- The shaft carries 60 Nm from an outside lever to a crank inside a sealed SF6 breaker pole, through 105 degrees. Positions are from the pole's axis, along the shaft.
- Crank: -10 to 10 mm, with a 19 mm hexagonal hole. One corner is cut off at 9.5 mm from the centre, 90 degrees from the crank's line. The rod loads it with 1.5 kN at 0.
- A 30 mm thrust washer lies at 13 to 14 mm, against the bearing housing.
- Needle bearings for 22 mm: 16 to 32 mm and 36 to 52 mm. Seal lips: at 55 and 62 mm.
- A ring of 21.4 mm bore ends at 76 mm; the shaft must not slide inward past it.
- Lever: ISO 4156 spline, 27 teeth, module 0.75, 30 degrees. Shaft end at 117 mm, with an M8 hole; circlip groove at 87 mm. The lever must be set to the crank's angle.
- It is inserted from the crank side, spline first.
- 3,000 a year, 10,000 operations.

Needles and seals run straight on this shaft, so the journal must be hard and smooth. I take 16MnCr5, turn, mill and hob it soft, then case-harden and grind the journal to 21.99 mm.

Everything beyond the collar has to pass the bearings and seals. The spline is 21 mm across, so it does, and a cone from 64 to 68.5 mm leads the lips onto the journal. The 18 mm neck after it gives the hob room to run out below the 18.7 mm tooth roots. It is also the weakest section: 16 × 60,000 / (π × 18³) = 52 MPa in shear, little for this steel.

A 30 mm collar bears on the thrust washer. A 1.2 mm circlip in the groove from 76.2 to 77.5 mm holds the other way, with 77.5 − 1.2 − 76 = 0.3 mm of end play.

The hexagon is 18.95 mm across flats and has the crank's cut corner. Its nose tapers to 16 mm to find the hole. A dot on the end face, in line with the crank, sets the lever.

The model, in CadQuery:

```python
"""Shaft."""

from math import atan2, cos, degrees, radians, sin, sqrt, tan
import cadquery as cq


def groove(d, floor, z, width):
    return [(d, z), (floor, z), (floor, z + width), (d, z + width)]


TIP_THREAD, TIP_DEPTH = 8, 20
CORE = {3: 2.5, 6: 5, 8: 6.8, 12: 10.2}  # tap drills
CRANK_T = 20
HEX_AF = 19
HEX_PLAY = 0.05


def keyed_hexagon(flats):
    """One corner is cut off, so that the shaft enters the crank one way only."""
    r = flats / sqrt(3)
    half = (r - flats / 2) * sqrt(3)
    return [(-half, flats / 2), *[(r * cos(radians(a)), r * sin(radians(a))) for a in range(150, 450, 60)], (half, flats / 2)]


SHAFT_D, SHAFT_END, PILOT_Z, THRUST_D, THRUST_Z, THRUST_T = 22, 117, -14, 30, 14, 1
JOURNAL_D = SHAFT_D - 0.01
JOURNAL_END = 64
SPLINE_Z, SPLINE_D, LEVER_Z = 75, 21, 87
SPLINE_TEETH, SPLINE_MODULE, SPLINE_ANGLE, SPLINE_PLAY = 27, 0.75, 30, 0.04  # ISO 4156 EXT 27z x 0.75m x 30R x 6h
SPLINE_ROOT = 18.7  # 0.2 under the standard's
MARK_R, MARK = 7, (2, 0.3)  # a dot at the tooth that lies in line with the crank sets the lever
RUN_OUT_D, RUN_OUT_Z = 18, 68.5  # room for the hob; its cone leads the seals' lips onto the journal
GLAND_TOP = 76
CIRCLIP_Z = GLAND_TOP + 0.2
CIRCLIP_SLOT = 1.3
SHAFT_GROOVE = 20
SHAFT_OUT = [(SHAFT_D - 6, PILOT_Z), (SHAFT_D, -CRANK_T / 2), (SHAFT_D, CRANK_T / 2), (THRUST_D, CRANK_T / 2), (THRUST_D, THRUST_Z - THRUST_T), (JOURNAL_D, THRUST_Z - THRUST_T),
             (JOURNAL_D, JOURNAL_END), (RUN_OUT_D, RUN_OUT_Z), (RUN_OUT_D, SPLINE_Z), (SPLINE_D, SPLINE_Z), *groove(SPLINE_D, SHAFT_GROOVE, CIRCLIP_Z, CIRCLIP_SLOT),
             *groove(SPLINE_D, SHAFT_GROOVE, LEVER_Z, CIRCLIP_SLOT), (SPLINE_D, SHAFT_END - 1.5), (SPLINE_D - 3, SHAFT_END)]


def turned(outside):
    """A solid turned piece, from its diameters and heights."""
    points = [(0, outside[0][1]), *[(d / 2, z) for d, z in outside], (0, outside[-1][1])]
    return cq.Workplane("XZ").polyline(points).close().revolve(360, (0, 0), (0, 1))


def drilled(d, depth):
    """The room of a blind hole under z = 0, with the drill's point."""
    points = [(0, 0), (0, -depth - 0.3 * d), (d / 2, -depth), (d / 2, 0)]
    return cq.Workplane("XZ").polyline(points).close().revolve(360, (0, 0), (0, 1))


def core_depth(thread, depth):
    return depth + thread / 4 + 0.2


def tapped(thread, depth):
    return drilled(CORE[thread], core_depth(thread, depth)).union(cq.Workplane("XY").circle(thread / 2).extrude(-depth))


def spline_gap():
    """The space between two involute teeth."""
    def flank(d):
        pitch, here = radians(SPLINE_ANGLE), atan2(sqrt(d**2 - base**2), base)
        half = 90 / SPLINE_TEETH + degrees(tan(here) - here - tan(pitch) + pitch + SPLINE_PLAY / d)
        return d / 2 * cos(radians(half)), d / 2 * sin(radians(half))
    base = SPLINE_MODULE * SPLINE_TEETH * cos(radians(SPLINE_ANGLE))
    left = [flank(d) for d in (SPLINE_ROOT, SPLINE_MODULE * SPLINE_TEETH, SPLINE_D + 0.1)]
    right = [(x, -y) for x, y in left]
    return (
        cq.Workplane("XY", origin=(0, 0, SPLINE_Z))
        .moveTo(*left[0])
        .threePointArc(left[1], left[2])
        .lineTo(*right[2])
        .threePointArc(right[1], right[0])
        .close()
        .extrude(SHAFT_END - SPLINE_Z)
    )


gap = spline_gap().val()
gaps = (
    cq.Workplane("XY")
    .polarArray(0, 180 / SPLINE_TEETH, 360, SPLINE_TEETH)
    .eachpoint(lambda loc: gap.moved(loc))
)
around_hexagon = (
    cq.Workplane("XY", origin=(0, 0, PILOT_Z))
    .circle(THRUST_D / 2)
    .polyline(keyed_hexagon(HEX_AF - HEX_PLAY))
    .close()
    .extrude(CRANK_T / 2 - PILOT_Z)
)
shaft = (
    turned(SHAFT_OUT)
    .cut(around_hexagon)
    .cut(gaps)
    .cut(tapped(TIP_THREAD, TIP_DEPTH).translate((0, 0, SHAFT_END)))
    .cut(drilled(*MARK).translate((MARK_R, 0, SHAFT_END)))
)

result = shaft
```
